We need the removable upper cover of a robot's round base. Datum: floor and vertical axis, mm.

- Below: a rim 80 up, 420 across, with a tongue 4 high, 414 to 416.4 across. Float 1 above it.
- Fixing: M4 screws from below through a plate whose top is 89 up, at radius 196, 25° and 137° each side of the front.
- Inside: a fixed roof 296 across at height 200, with a gutter round it to 320, brim at 193. Drips must fall into the gutter.
- Front: a round-ended sonar cup, 57 × 35 at its back, centred 198 ahead and 116 up, facing 11° upward, flaring 14°.
- Back: a separate cover, 208 wide, fills a gap and laps onto this part.
- Service: it rises 238 over a body 294 across at the foot, then leaves forward past a waist 192 wide.

A scanner looks over it at 212. 2,000 a year.

The cover has to come off with the body standing, so it is an open ring and not a closed dome. Its inner opening is 298 mm across, 2 mm clear of the body's foot all round. The gap at the back then passes the waist with about 4 mm on each side.

It is moulded in PC-ABS with a 3 mm wall, curving in from 420 mm at the rim to about 326 mm at the top, and stays under the scanner's beam. Round the opening a thin lip hangs down to 194 mm, over the gutter, so drips fall off there.

Along the gap the wall is halved into a ledge 4 mm wide. The back cover lies on it, and water stays outside.

Four bosses, 9 mm across, reach down to the plate and hold heat-set M4 inserts, since these screws are undone at every service. A rib ties each boss to the wall. The rim is rebated with 0.6 mm of play round the tongue.

The model, in build123d:

```python
"""Dome. With the service cover off and its four screws out, it lifts to the waist and comes away forward."""

import functools
import math
from build123d import *

WALL = 3
MID = 2
DRAFT = math.tan(math.radians(1))
BOND = 0.1
INSERT = (4, 5, 8)  # heat-set: thread, hole, length
LAP, LAP_PLAY = WALL / 2, 0.15  # where two covers overlap, each keeps half of the wall
BASE_R = 210
SEAM_Z = 80
DOME_Z = 200
REVEAL, TONGUE, TONGUE_PLAY = 1, (1.2, 0.95, 4), 0.6  # the dome's rim floats above the skirt's, round a tongue: root, tip, height
DOME_LINE = [(BASE_R, SEAM_Z + REVEAL), (208, 100), (204, 120), (197, 142), (187, 165), (175, 185), (163, DOME_Z)]  # radius, height
LID_R, LID_GAP = 148, 1
CROWN, COLLAR_Z = math.tan(math.radians(2)), 206  # the top's fall; height at which the opening's cutter starts, to widen downward
GUTTER_Z = 179
GUTTER_BRIM = 193
BEZEL_AT, BEZEL_TILT, BEZEL = (0, -198, 116), 11, (54, 32)
COVER_W = 208
COVER_LAP = 4
DOME_BOSS, DOME_BOSS_R, DOME_BOSS_ANGLES = (9, INSERT[1]), 196, (25, 137)  # each way from the front: a driver reaches them from below, through the holes that the base's floor has for its castors
PLATE_Z = 85
PLATE_T = 4
PLATE_TOP = PLATE_Z + PLATE_T
SONAR = Location(BEZEL_AT, (90 - BEZEL_TILT, 0, 0))
DOME_SCREWS = [Rotation(0, 0, s * angle) * Location((0, -DOME_BOSS_R)) for angle in DOME_BOSS_ANGLES for s in (-1, 1)]


def inward(points, by, closed=False):
    """The points of a curve, moved to its left."""
    curve = Edge.make_spline([Vector(p) for p in points], periodic=closed)
    ways = [curve.tangent_at(Vector(p)) for p in points]
    return [(x - by * way.Y, y + by * way.X) for (x, y), way in zip(points, ways)]


def turned(profile):
    """A solid about Z from (radius, height) corners."""
    with BuildPart() as solid:
        with BuildSketch(Plane.XZ):
            Polygon(*profile, align=None)
        revolve(axis=Axis.Z)
    return solid.part


def peg(d, z0, z1, slope=DRAFT):
    """A drafted round, d across at z0 and wider toward z1."""
    return turned([(0, z0), (d / 2, z0), (d / 2 + slope * abs(z1 - z0), z1), (0, z1)])


def boss(size, tip, root):
    """A hollow screw boss, drafted inside and out."""
    grow = abs(root - tip) * DRAFT * 0.6
    return turned([(size[1] / 2, tip), (size[0] / 2, tip), (size[0] / 2 + grow, root), (size[1] / 2 - grow, root)])


def pad(size, radius, z0, z1, slope=DRAFT):
    """A drafted block with round corners (radius None: round ends), of that size at z0 and wider toward z1."""
    with BuildPart() as block:
        for z, grow in ((z0, 0), (z1, slope * abs(z1 - z0))):
            with BuildSketch(Plane.XY.offset(z)):
                if radius:
                    RectangleRounded(size[0] + 2 * grow, size[1] + 2 * grow, radius + grow)
                else:
                    SlotOverall(size[0] + 2 * grow, size[1] + 2 * grow)
        loft(ruled=True)
    return block.part


def grown(size, by):
    return size[0] + 2 * by, size[1] + 2 * by


@functools.cache
def dome_skin(inset):
    line = inward(DOME_LINE, inset)
    with BuildPart() as form:
        with BuildSketch(Plane.XZ) as profile:
            with BuildLine():
                corner = (DOME_LINE[-1][0] - inset / 2, DOME_Z - inset)
                Spline(*line[:-1], corner)
                Polyline(corner, (0, corner[1] + CROWN * corner[0]), (0, line[0][1]), line[0])
            make_face()
            fillet(profile.vertices().sort_by_distance(corner)[0], 5 - inset)
        revolve(axis=Axis.Z)
    return form.part


def lid_opening():
    return peg(2 * (LID_R + LID_GAP), COLLAR_Z, GUTTER_Z)


def dome_rebate():
    """Room for the skirt's tongue"""
    return peg(2 * (BASE_R - WALL + TONGUE[1] + TONGUE_PLAY), SEAM_Z + TONGUE[2] + REVEAL, SEAM_Z - 1, 0.05)


def drip_lip():
    """Hangs round the dome's opening, over the lid's gutter"""
    return peg(2 * (LID_R + LID_GAP + MID), GUTTER_BRIM + 1, DOME_Z - 1)


def cover_plan(grow):
    """The service cover's piece of the dome, seen from above"""
    with BuildPart() as plan:
        with Locations((0, LID_R)):
            add(pad(grown((COVER_W, BASE_R), grow), 12 + grow, SEAM_Z - 2, DOME_Z + 50))
    return plan.part


def cover_room(play):
    """The cover's edge lies on a ledge of the dome, so that drips stay outside"""
    with BuildPart() as room:
        add(cover_plan(3 * play))
        add(dome_skin(LAP + play), mode=Mode.SUBTRACT)
        add(cover_plan(3 * play - COVER_LAP))
    return room.part


def bezel_form(inset):
    """The flaring cup of a bezel, its floor on z = 0."""
    return pad(grown(BEZEL, 1.5 - 0.75 * inset), None, inset - 2, 14 + inset, 0.25)


with BuildPart() as post:  # a boss for an insert, tied to the wall by a rib
    add(boss(DOME_BOSS, PLATE_TOP, DOME_Z))
    with Locations(Location((0, -DOME_BOSS[0] - 3), 90)):
        add(pad((17, 1.2), None, PLATE_TOP + 2, DOME_Z, 0.6 * DRAFT))
with BuildPart() as room:
    add(dome_skin(WALL))
    with Locations(*DOME_SCREWS):
        add(post.part, mode=Mode.SUBTRACT)
with BuildPart() as dome:
    add(dome_skin(0))
    add(room.part, mode=Mode.SUBTRACT)
    add(drip_lip())
    add([lid_opening(), dome_rebate(), SONAR * bezel_form(-BOND)], mode=Mode.SUBTRACT)
    add(cover_room(LAP_PLAY), mode=Mode.SUBTRACT)

result = dome.part
```
